Under each of the six legs of a steel work platform sits one of these feet, which spreads the load on a concrete floor and takes an anchor, so that the robot's taught paths stay true. The leg is a 60 mm square tube; taking its centre as origin, the M8 anchor stands at y = 65, is set before the platform is placed, and may be up to 6 mm off in any direction. A square washer, 40 mm wide and 5 mm thick, goes under its nut; each leg carries up to 3 kN, and 300 feet are needed a year.

The platform is a long weldment that has to drop over six anchors already in the floor, so the hole must forgive errors. At 22 mm it leaves 7 mm all round an M8 stud, and the 40 mm washer still covers it.

The pad is 90 x 144 mm. It stands out 15 mm from the leg on three sides, which gives room for a fillet weld, and runs back to y = 99, so the washer has 14 mm behind it. Between leg and washer 15 mm stay free for the weld, or 9 mm with the anchor 6 mm off.

The leg stands 27 mm off the pad's middle, so the far end bears little. Even if only the 60 x 60 mm under the leg bore, the floor would see 3,000/(60×60) = 0.83 MPa under 3 kN, which any concrete bears. A thickness of 8 mm keeps the overhang flat when the nut is drawn tight.

S235 plate welds to the leg, and a laser cuts outline and hole in one pass.

The part in FreeCAD (millimetres):

```python
"""Leg pad."""

import FreeCAD as App
import Part
from FreeCAD import Vector

PAD_T = 8
PAD_ANCHOR_Y = 65
PAD_HOLE = 22  # 7 of play all round for the weldment and the anchors; a plate washer covers it

w, h, r, y = 90, 144, 6, 27

plate = Part.makeBox(w, h, PAD_T, Vector(-w / 2, y - h / 2, 0))
corners = [e for e in plate.Edges if abs(e.Vertexes[0].Z - e.Vertexes[1].Z) > PAD_T / 2]
plate = plate.makeFillet(r, corners)

hole = Part.makeCylinder(PAD_HOLE / 2, PAD_T + 2, Vector(0, PAD_ANCHOR_Y, -1))

result = plate.cut(hole)
Part.show(result)
```
